We need a seal between a motor's cable box and its sheet lid, which covers the top and folds down over the front. Coolant and oil splash it.

Measure back from the box's front face and down from its top. The box is 41 wide and 39 long, and the edge between the two faces has a 2 mm radius. The front face is free for 16.5 down. The lid stops 1.6 off both faces on round collars of 4.9. Four collars stand on top, 8.5 and 34.5 back, and two on the front, 9.5 down, all 14.5 either side of the middle.

A joint crosses the top at 5 to 5.4 back. Behind it is an opening 20 wide, ending at 31. A 5 mm lead leaves the front on the middle line, 9.5 down, through a grommet whose 12 mm lip seals against the face by itself. The lead is in place before the seal goes on from above. 10,000 a year.

One piece has to seal two faces and the edge between them, so I cut it flat from NBR sheet and fold it over the box. A steel-rule die is enough for a flat outline. The sheet is 2 mm thick. The lid stops at 1.6 mm, which squeezes it by a fifth.

The collar holes are 5.0 mm, just clear of the 4.9 mm collars. The opening is 17 mm wide, narrower than the box's 20 mm, which leaves 3.5 mm of rubber on both sides of the two top screws that stand beside it, 8.5 mm back. On their inner side only 2 mm of that lies on the box and seals; the other 1.5 mm hangs over the box's opening. The gasket's opening starts 2 mm behind the joint, so the rubber bridges the joint across the full width.

At the lead I cut a notch 12.5 mm wide, round at the top and open below. It clears the grommet's lip and lets the gasket drop over a lead that is already threaded.

CAD program (CadQuery, mm):

```python
"""Lid gasket, folded as it lies on the box.

A station (x) counts back from the motor's mounting face, and the box's front face is at 108.
A height (z) counts up from the motor's axis, and the box's top is at 63.5.
"""

import cadquery as cq

M3_CLEAR = 3.4
REAR_SEAM_AT = 113
BOX_W = 41
BOX_Y = 63.5
BOX_WALL_AT = 108
BOX_EDGE_R = 2
BOX_OPENING = 20
BOX_OPENING_END_AT = 139
LID_T, LID_END_AT, LID_SCREW_X, LID_SCREWS_AT, LID_HEM_Y = 1.5, 147, 14.5, (116.5, 142.5), 47.5
OUTLET_Y = 54
GROMMET_OD = 12
LID_CORNER_R = 2
GROMMET_NOTCH = GROMMET_OD + 0.5
REAR_GASKET_T = 0.5
LID_GASKET_T = 2
SQUEEZE = 0.8
HOUSING_AT = REAR_SEAM_AT + REAR_GASKET_T * SQUEEZE
LID_COLLAR_D = M3_CLEAR + LID_T  # collars round the screws stop the lid on its gasket
LID_TOP_HOLES = [(at, side * LID_SCREW_X) for at in LID_SCREWS_AT for side in (-1, 1)]  # station, y (sideways from the middle)
LID_FRONT_HOLES = [(side * LID_SCREW_X, OUTLET_Y) for side in (-1, 1)]


def bent_sheet(thickness, radius, end_at, width):
    """A sheet that lies on the cable box and is bent down over its front; x counts stations, z heights."""
    x, z = BOX_WALL_AT + BOX_EDGE_R, BOX_Y - BOX_EDGE_R
    outer = radius + thickness
    return (
        cq.Workplane("XZ")
        .moveTo(end_at, z + radius)
        .lineTo(x, z + radius)
        .tangentArcPoint((x - radius, z), relative=False)
        .lineTo(x - radius, LID_HEM_Y)
        .lineTo(x - outer, LID_HEM_Y)
        .lineTo(x - outer, z)
        .tangentArcPoint((x, z + outer), relative=False)
        .lineTo(end_at, z + outer)
        .close()
        .extrude(width / 2, both=True)
        .edges("(|Z and >X) or (|X and <Z)")
        .fillet(LID_CORNER_R)
    )


top = cq.Workplane("XY", origin=(0, 0, BOX_Y))
front = cq.Workplane("YZ", origin=(BOX_WALL_AT, 0, 0))

opening = (
    cq.Workplane("XY", origin=(HOUSING_AT + 2, 0, BOX_Y))
    .box(BOX_OPENING_END_AT - HOUSING_AT - 2, BOX_OPENING - 3, LID_GASKET_T, centered=(False, True, False))
    .edges("|Z")
    .fillet(2)
)

result = (
    bent_sheet(LID_GASKET_T, BOX_EDGE_R, LID_END_AT + 0.3, BOX_W)
    .copyWorkplane(top)
    .pushPoints(LID_TOP_HOLES)
    .circle(LID_COLLAR_D / 2 + 0.05)
    .cutBlind(LID_GASKET_T)
    .copyWorkplane(front)
    .pushPoints(LID_FRONT_HOLES)
    .circle(LID_COLLAR_D / 2 + 0.05)
    .cutBlind(-LID_GASKET_T)
    .cut(opening)
    .copyWorkplane(front)
    .center(0, OUTLET_Y - GROMMET_NOTCH)
    .slot2D(3 * GROMMET_NOTCH, GROMMET_NOTCH, 90)  # clears the grommet's inner lip
    .cutBlind(-LID_GASKET_T)
)
```
